Between two platform posts on a battery vehicle, a short crosspiece gives the battery clamp something to pull against. y is from the middle between the posts, and z = 0 is the face on which the clamp's bar rests.

- Posts: 40 × 40, inner faces at y ±110.
- Clamp bar: lies across the middle at z = 0, held by an M8 bolt from below. A sleeve 14 across surrounds the bolt and is cut to this part's height.
- A cable clamp sits on the top face, its M5 screw 55 from the middle. There is no access for a nut.
- Batteries stand 37 from the part's centre line.
- Load: 0.95 kN upward at the bolt, when the batteries jump on a bump.
- Outdoors; 300 pieces a year.

A length of 40 × 40 × 3 tube has the posts' own width, so its ends butt on their faces and weld all round. It is sawn to 220 mm and keeps 17 mm away from the batteries.

The bolt hole is the weak section, as a 14 mm hole goes through top and bottom. About 3,220 mm³ is left there without counting the sleeve. The load bends it by 950 × 220 / 4 = 52 N m, or 16 MPa. The sleeve is welded into that hole and takes the bolt's clamping, which would otherwise dent the thin walls.

The cable clamp's screw goes into an M5 thread cut straight in the top wall. Three millimetres give nearly four turns, enough for a cable.

The part in FreeCAD (millimetres):

```python
"""Post tie. x runs along it from one end, so the brief's y = 0 is at x = 110; z = 0 is at mid-height, 20 below the face on which the bar rests."""

import FreeCAD as App
import Part
from FreeCAD import Vector

POST_TUBE = (40, 40, 3)
POST_Y = 130
CLIP_SCREW = (5, 8)
TIE_CLIP_Y = 55
CRUSH_D = 14


def tube_radius(section):
    return 2 * section[2]


def rounded_bar(w, h, radius, length):
    """A rectangular bar from x = 0, centred on the x axis, with its long edges rounded."""
    bar = Part.makeBox(length, w, h, Vector(0, -w / 2, -h / 2))
    long_edges = [e for e in bar.Edges if e.BoundBox.XLength > length / 2]
    return bar.makeFillet(radius, long_edges)


def tube(section, length, holes=()):
    """A rectangular tube from x = 0, with upright holes for sleeves at the given x."""
    w, h, wall = section
    part = rounded_bar(w, h, tube_radius(section), length)
    part = part.cut(rounded_bar(w - 2 * wall, h - 2 * wall, tube_radius(section) - wall, length))
    for x in holes:
        part = part.cut(Part.makeCylinder(CRUSH_D / 2, 2 * h, Vector(x, 0, -h)))
    return part


TIE_L = 2 * POST_Y - POST_TUBE[0]
TIE_CLIP = TIE_L / 2 - TIE_CLIP_Y

tie = tube(POST_TUBE, TIE_L, [TIE_L / 2])
tie = tie.cut(Part.makeCylinder(CLIP_SCREW[0] / 2, POST_TUBE[1], Vector(TIE_CLIP, 0, 0)))

result = tie
Part.show(result)
```
